- Joins a landing leg of an unmanned helicopter to the cross tube that carries the body.
- Datum: the corner where the two tube axes meet.
- Cross tube: 22 mm outside, 1 mm wall, level, running inboard; its end lies 11 mm from the corner.
- Leg: same tube, running down and outboard at 17° from vertical; its end also lies 11 mm from the corner.
- Both tubes must come out again for repair.
- Room: along the cross tube the deck begins 65 mm from the corner; along the leg another fitting may begin at 45 mm.
- Load: 187 N upward at the skid, 340 mm down the leg, in a 3 g landing.
- Outdoors, with engine vibration.
- 240 a year.

The landing load tries to open the corner. It bends the joint with 187 × (99 + 11) = 20.6 N m at the end of the cross tube.

At 240 a year, with two sockets at an odd angle, I print it in PA12 and need no mould. The body is 28 mm across, which leaves 2.9 mm of wall round 22.2 mm bores. That ring alone sees about 16 MPa, and a 6 mm web inside the corner helps it. The corner itself stays solid between the two bores.

The sockets use the room there is: 51 mm deep on the cross tube and 31 mm on the leg. Their floors stop the tubes at the right place. Each mouth is slit, 34 and 24 mm long, and an M3 screw through two ears pinches it shut. So the tubes come out without harm. A raised band backs each screw.

CAD program (FreeCAD, mm):

```python
"""Elbow."""

import math
import FreeCAD as App
import Part
from FreeCAD import Vector

CLEAR = {2: 2.2, 2.5: 2.7, 3: 3.2, 4: 4.3, 5: 5.3, 6: 6.4}
LEAD_IN = 0.3
SIDES = (1, -1)  # left, right
TUBE_D = 22
FITTING_D = 28
SOCKET = TUBE_D + 0.2
SPLAY = 17
ELBOW_STOP, ELBOW_CROSS, ELBOW_LEG = 11, 62, 42  # tube ends and socket mouths, from the corner
CROSS_PINCH, LEG_PINCH = ELBOW_CROSS - 14, ELBOW_LEG - 12
PINCH_OUT, PINCH_W, SLIT = 5, 11, 1.2  # pinch bolts: from the tube's skin, across the ears
RIB, RIB_W, BEAD_W = 1.2, 9, 2.5  # raised bands round a socket: at its pinch bolt, and at its mouth
BEND_R = 17


def outline(points):
    """A polygon in XZ with rounded corners; a point's third value is its own radius."""
    points = [(Vector(p[0], 0, p[1]), p[2] if len(p) > 2 else 0) for p in points]
    corners = []
    for k, (corner, r) in enumerate(points):
        u = (points[k - 1][0] - corner).normalize()
        v = (points[(k + 1) % len(points)][0] - corner).normalize()
        half = u.getAngle(v) / 2
        reach = r / math.tan(half)
        middle = corner + (u + v).normalize() * (r / math.sin(half) - r)
        corners.append((corner + u * reach, middle, corner + v * reach, r))
    edges = []
    for k, (first, middle, last, r) in enumerate(corners):
        if r:
            edges.append(Part.Arc(first, middle, last).toShape())
        following = corners[(k + 1) % len(corners)][0]
        if (following - last).Length > 1e-6:
            edges.append(Part.LineSegment(last, following).toShape())
    return Part.Face(Part.Wire(edges))


def prism(points, width):
    """Extrudes an outline in XZ to a width centred on y = 0."""
    return outline(points).translated(Vector(0, -width / 2, 0)).extrude(Vector(0, width, 0))


def seat(body, axis, mouth, d, depth):
    """A bearing seat or bore with its lead-in."""
    bore = Part.makeCylinder(d / 2, depth, Vector(0, 0, mouth - depth))
    lead_in = Part.makeCone(d / 2, d / 2 + LEAD_IN, LEAD_IN, Vector(0, 0, mouth - LEAD_IN))
    return body.cut(bore.fuse(lead_in).transformed(axis.toMatrix()))


def bands(body, axis, d, place, mouth):
    """Raised bands round a socket of outside diameter d."""
    rib = Part.makeCylinder(d / 2 + RIB, RIB_W - 1, Vector(0, 0, place - RIB_W / 2 + 0.5))
    bead = Part.makeCylinder(d / 2 + RIB / 2, BEAD_W, Vector(0, 0, mouth - BEAD_W))
    for band in (rib, bead):
        body = body.fuse(band.transformed(axis.toMatrix())).removeSplitter()
    return body


def pinch(body, axis, d, start, end, z):
    """Ears on the x side of a socket for tube d along the axis's z, slit from start to end."""
    out = d / 2 + PINCH_OUT
    ears = prism([(d / 2 + 1, z - 4.5), (out + 4.5, z - 4.5, 4.4), (out + 4.5, z + 4.5, 4.4), (d / 2 + 1, z + 4.5)], PINCH_W)
    body = body.fuse(ears.transformed(axis.toMatrix())).removeSplitter()
    cuts = [Part.makeCylinder(CLEAR[3] / 2 + 0.1, 2 * PINCH_W, Vector(out, -PINCH_W, z), Vector(0, 1, 0))]
    for way in SIDES:
        cuts.append(Part.makeCylinder(3.4, 1.5 * PINCH_W, Vector(out, way * PINCH_W / 2, z), Vector(0, way, 0)))
    cuts.append(prism([(0, start), (d, start), (d, end), (0, end)], SLIT))
    for tool in cuts:
        body = body.cut(tool.transformed(axis.toMatrix()))
    return body


def leg_axis():
    """In a fitting whose x points inboard: z down the leg, x outboard."""
    s, c = math.sin(math.radians(SPLAY)), math.cos(math.radians(SPLAY))
    return App.Placement(Vector(0, 0, 0), App.Rotation(Vector(-c, 0, s), Vector(0, 1, 0), Vector(-s, 0, -c), "ZXY"))


ALONG_X = App.Placement(Vector(0, 0, 0), App.Rotation(Vector(0, 0, 1), Vector(0, -1, 0), Vector(1, 0, 0), "ZXY"))

leg = leg_axis()

# two straight arms joined by a bend
turn = 90 - SPLAY
tangent = BEND_R * math.tan(math.radians(turn / 2))
centre = Vector(tangent, 0, -BEND_R)
disc = Part.Face(Part.Wire(Part.Circle(Vector(tangent, 0, 0), Vector(1, 0, 0), FITTING_D / 2).toShape()))
cross_arm = disc.extrude(Vector(ELBOW_CROSS - tangent, 0, 0))
bend = disc.revolve(centre, Vector(0, -1, 0), turn)
leg_arm = disc.rotated(centre, Vector(0, -1, 0), turn).extrude(leg.Rotation.multVec(Vector(0, 0, ELBOW_LEG - tangent)))
elbow = cross_arm.fuse(bend).fuse(leg_arm).removeSplitter()

knee = leg.multVec(Vector(-12, 0, ELBOW_LEG - 3))
web = prism([(8, -8), (ELBOW_CROSS - 6, -12), (16, -22, 20), (knee.x, knee.z)], 6)
elbow = elbow.fuse(web).removeSplitter()

for axis, mouth, place, slit in ((ALONG_X, ELBOW_CROSS, CROSS_PINCH, 34), (leg, ELBOW_LEG, LEG_PINCH, 24)):
    elbow = bands(elbow, axis, FITTING_D, place, mouth)
    elbow = pinch(elbow, axis, TUBE_D, mouth - slit, mouth, place)
elbow = seat(elbow, ALONG_X, ELBOW_CROSS, SOCKET, ELBOW_CROSS - ELBOW_STOP)
elbow = seat(elbow, leg, ELBOW_LEG, SOCKET, ELBOW_LEG - ELBOW_STOP)

result = elbow.removeSplitter()
Part.show(result)
```
